A robotic hand measures grip by the force with which a tendon's sheath pushes back on the drive frame. This part carries the sheath's end and turns that force into strain.

Datum: the frame's flat top, z up, with the origin over an M2 tapped hole.
- Round that hole is a pocket, 4.04 mm square with 0.8 mm corners and 1 mm deep; one side faces along x.
- The tendon rises at x 7.14. There the part must hold a hollow M2.5 × 0.45 adjuster, locked by a nut 5 mm across flats on top.
- The M2 screw's head is 3.8 mm in diameter.
- A lead screw ends beside the tendon, at x 9.06 and y 4.23 (y -4.23 at the little finger). Its bearing's flange, 8.1 mm in diameter, stands 0.8 mm above the frame, and a nut 4 mm across flats turns on top of it.
- A matched pair of gauges, 1.6 × 2.6 mm and 0.3 mm thick, must see opposite strain, so that warmth cancels.
- Load: 0 to 180 N downward at the adjuster. At full load the gauges should see 1,000 to 2,000 microstrain.
- Build quantity: 150 a year, five to a hand. The little finger's carries no gauges, so 120 need a pair.

A cantilever gives equal stretch above and squeeze below, which is what the gauge pair wants. I mill it from 7075: strong, and elastic enough to give a clear signal at this size.

The arm is 4 mm wide and 3 mm thick. The gauges sit at about x 3.1, in the gap between screw head and nut, 4.07 mm from the load. At 180 N the stress there is 180 × 4.07/6 = 122 MPa, or 1,700 microstrain. The worst section, at the foot's edge, has 154 MPa, far below yield.

The arm stands 1 mm above the frame, which leaves room for the lower gauge and for bending. Over the bearing's flange 0.2 mm is left, and at 180 N the arm bends by 180 × 5.14³/(3 × 71,700 × 9) = 0.013 mm. The rounded tip clears the corners of the turning nut by 0.34 mm. Its square foot goes on down 1 mm into the pocket with 0.02 mm of play a side, so the beam cannot turn, and its tip stays over the tendon.

A 2.1 mm hole takes the M2 screw. The rounded tip is tapped M2.5 through its 3 mm, and the adjuster's thread sets the sheath's length.

The part in FreeCAD (millimetres):

```python
"""Sensor beam. A cantilever that bears the sheath's end, and so bends with the tendon's pull; z = 0 on the frame's top."""

import FreeCAD as App
import Part
from FreeCAD import Vector
from math import hypot

SCREW_Y = -4.5
POCKET_X = 4.65
BEAM_ROOT_X = 7.6
BEAM_ROOT_Y = 2
BEAM_W = 4
BEAM_FOOT = 1
BEAM_T = 3
BEAM_SINK = 1
BEAM_CORNER = 0.8
Z = Vector(0, 0, 1)


def drilled(holes):
    """The room that these holes take; threads are plain, at the major diameter."""
    return [Part.makeCylinder(d / 2, depth, at, Z) for at, d, depth in holes]


BEAM_L, BEAM_TOP = hypot(BEAM_ROOT_X - POCKET_X, BEAM_ROOT_Y - SCREW_Y), BEAM_FOOT + BEAM_T
BEAM_HOLES = [(Vector(0, 0, -BEAM_SINK), 2.1, BEAM_TOP + BEAM_SINK), (Vector(BEAM_L, 0, BEAM_FOOT), 2.5, BEAM_T)]

w = BEAM_W / 2
a = Vector(-w, -w, BEAM_FOOT)
b = Vector(BEAM_L, -w, BEAM_FOOT)
c = Vector(BEAM_L, w, BEAM_FOOT)
d = Vector(-w, w, BEAM_FOOT)
outline = Part.Wire([
    Part.LineSegment(a, b).toShape(),
    Part.Arc(b, Vector(BEAM_L + w, 0, BEAM_FOOT), c).toShape(),
    Part.LineSegment(c, d).toShape(),
    Part.LineSegment(d, a).toShape(),
])
beam = Part.Face(outline).extrude(Z * BEAM_T)
corners = [e for e in beam.Edges if e.BoundBox.ZLength > BEAM_T / 2 and e.CenterOfMass.x < 0]
beam = beam.makeFillet(BEAM_CORNER, corners)

foot = Part.makeBox(BEAM_W, BEAM_W, BEAM_SINK + BEAM_FOOT, Vector(-w, -w, -BEAM_SINK))
corners = [e for e in foot.Edges if e.BoundBox.ZLength > BEAM_FOOT / 2]
foot = foot.makeFillet(BEAM_CORNER, corners)

beam = beam.fuse(foot).removeSplitter()
for room in drilled(BEAM_HOLES):
    beam = beam.cut(room)

result = beam.removeSplitter()
Part.show(result)
```
